The back of the hull needs a removable panel that carries two fans and two sockets and keeps the inside to IP54.

Measure from the corner where tail deck and rear wall meet, on the centreline. The faces meet at 107 degrees. The wall runs 182 mm down and is 360 mm wide. Its opening spans 28 to 120 mm down and 143 mm to each side. M5 threads lie 15 and 133 mm down, at 0 and ±160 mm; three more lie in the tail deck, 12 mm from the corner, at the same offsets. A foam seal on the wall is squeezed to 2 mm, which a distance ring on each of the six wall screws sets.

The 80 mm fans sit 74 mm down at ±62 mm, with M4 screws on a 71.5 mm square. The same screws hold an 84 mm square louvre with a filter mat, IP54, outside each fan. The sockets need 22 mm holes on the centreline, 50 and 98 mm down. Each fan weighs 0.18 kg, and shocks reach 3 g. Yearly need: 150.

Fans and sockets are light, so a single sheet will do: 2 mm S235, laser-cut, folded once and powder coated. All openings are cut flat in one pass.

The main face stands 2 mm off the wall, on the distance rings and the squeezed seal. It runs 144 mm down and is 348 mm wide, which covers the opening and leaves 8 mm of metal beyond the lower screw holes. At the top the sheet folds over the corner and lies 24 mm up the tail deck, where the three upper threads are. The fold also stiffens the edge above the fans.

Holes on the main face are 5.5 mm for M5. Those in the lap are 6.6 mm, because a bend in the panel and a weld in the hull lie between the two sets and add their errors.

The fan openings are 76 mm, and the socket holes 22.3 mm. The louvres keep dust and spray out of the fan openings, so the panel isn't used without them. The outer edges are broken for the hands that lift the panel off.

CAD program (CadQuery, mm):

```python
"""Rear panel. In the rear wall's frame: it stands on its gasket, and its lap lies on the tail."""

import math
import cadquery as cq


def polar(centre, radius, degrees):
    return (centre[0] + radius * math.cos(math.radians(degrees)), centre[1] + radius * math.sin(math.radians(degrees)))


def heading(a, b):
    return math.degrees(math.atan2(b[1] - a[1], b[0] - a[0]))


def shifted(point, dx, dz):
    return (point[0] + dx, point[1] + dz)


def corners_of(middle, length, width):
    return [shifted(middle, x * length / 2, y * width / 2) for x in (-1, 1) for y in (-1, 1)]


SHOULDER = (767, 361)
TAIL = (884, 292.5)
CLEARANCE = 115
KEEL_REAR = (843, CLEARANCE)
SHEET_T = 2
GASKET_GAP = 2
PANEL_ROWS, PANEL_SCREW_Y, PANEL_H, PANEL_LAP, PANEL_LAP_ROW, PANEL_Y = (15, 133), (-160, 0, 160), 144, 24, 12, 174
PANEL_HOLE_D = 22.3
PANEL_UNITS = {"Payload socket": (50, 0), "Charge socket": (98, 0)}
FANS = ((74, -62), (74, 62))
FAN_BORE = 76
FAN_GRID = 71.5
CLEAR = {3: 3.2, 4: 4.5, 5: 5.5, 6: 6.6, 8: 9, 10: 11}

PANEL_SCREWS = [(x, y) for x in PANEL_ROWS for y in PANEL_SCREW_Y]
LAP_SCREWS = [(-PANEL_LAP_ROW, y) for y in PANEL_SCREW_Y]
FAN_SCREWS = [p for at in FANS for p in corners_of(at, FAN_GRID, FAN_GRID)]

lean = heading(TAIL, SHOULDER) - heading(TAIL, KEEL_REAR)
bend = lean - 180
corner = polar((0, 0), GASKET_GAP / math.sin(math.radians(lean)), lean)
outer_corner = polar(corner, SHEET_T / math.cos(math.radians(bend / 2)), bend / 2 + 90)
lap_end = polar((0, 0), PANEL_LAP, lean)

# the bent sheet, with an inside radius of its thickness
panel = (
    cq.Workplane("XZ")
    .polyline([
        lap_end,
        corner,
        (PANEL_H, GASKET_GAP),
        (PANEL_H, GASKET_GAP + SHEET_T),
        outer_corner,
        polar(lap_end, SHEET_T, bend + 90),
    ])
    .close()
    .extrude(PANEL_Y, both=True)
    .edges(cq.selectors.NearestToPointSelector((corner[0], 0, corner[1])))
    .fillet(SHEET_T)
    .edges(cq.selectors.NearestToPointSelector((outer_corner[0], 0, outer_corner[1])))
    .fillet(2 * SHEET_T)
)

panel = (
    panel.copyWorkplane(cq.Workplane("XY", origin=(0, 0, GASKET_GAP)))
    .pushPoints(PANEL_SCREWS)
    .circle(CLEAR[5] / 2)
    .cutBlind(SHEET_T)
    .pushPoints(list(PANEL_UNITS.values()))
    .circle(PANEL_HOLE_D / 2)
    .cutBlind(SHEET_T)
    .pushPoints(FANS)
    .circle(FAN_BORE / 2)
    .cutBlind(SHEET_T)
    .pushPoints(FAN_SCREWS)
    .circle(CLEAR[4] / 2)
    .cutBlind(SHEET_T)
)

# the tail deck: x runs toward the tail, z outward
along, outward = polar((0, 0), 1, bend), polar((0, 0), 1, bend + 90)
tail_deck = cq.Plane(origin=(0, 0, 0), xDir=(along[0], 0, along[1]), normal=(outward[0], 0, outward[1]))
panel = (
    panel.copyWorkplane(cq.Workplane(tail_deck))
    .pushPoints(LAP_SCREWS)  # oversize, as a weld and a bend lie between these and the other holes
    .circle(CLEAR[6] / 2)
    .cutBlind(SHEET_T)
)

result = panel
```
